Inside a sealed sonar mast, a motor plate hangs 19 mm below a bearing head, with a gear pair running between them. Three spacers set that distance, on a radius of 29 mm from the mast's axis and 120 degrees apart. An M4 screw passes through each and clamps with about 3 kN. The rounded corners of a bracket lie 6.4 mm from the axes of two of them. The gear teeth push the plate sideways with about 0.5 kN at the peak, and the plate also holds one of the pinion's bushes, which must stay in line with its partner above. The space is dry. With 50 masts a year, 150 are needed.

What matters is that all three are equally long and square, or the plate tilts and the pinion binds in its bushes. I turn them from 6061-T6 bar, bore and faces in one clamping, to 19 mm.

The outside is 9 mm, which passes the bracket's corners by 1.9 mm. The bore of 4.5 mm clears the M4 screw.

Chamfers of 0.5 mm at all edges keep burrs from lifting the plate. They leave a contact ring of 26.5 mm2, so the screw's 3 kN presses with 113 MPa, under half of the alloy's yield.

The sideways push is held by friction: three screws at 3 kN and a coefficient of 0.15 give 1.35 kN, against 0.5. So the spacers need no dowels or shoulders.

The part in build123d (millimetres):

```python
"""Pillar."""

from functools import cache
from build123d import *

CLEAR = {3: 3.4, 4: 4.5, 5: 5.5, 6: 6.6, 8: 9, 10: 11, 12: 13.5, 16: 17}
LEAD = 0.5
PILLAR = 19


def outline(*corners):
    """A polygon in the open sketch. A third number chamfers that corner."""
    points = []
    for k, (u, v, *size) in enumerate(corners):
        here = Vector(u, v)
        near = [Vector(*corners[j % len(corners)][:2]) for j in (k - 1, k + 1)]
        points += [here + (other - here).normalized() * size[0] for other in near] if size else [here]
    Polygon(*[(p.X, p.Y) for p in points], align=None)


def sleeve(d, bore, length, lead=LEAD):
    with BuildPart() as part:
        with BuildSketch(Plane.XZ):
            outline((bore / 2, 0, lead), (d / 2, 0, lead), (d / 2, length, lead), (bore / 2, length, lead))
        revolve(axis=Axis.Z)
    return part.part


@cache
def make_pillar():
    return sleeve(9, CLEAR[4], PILLAR)


result = make_pillar()
```
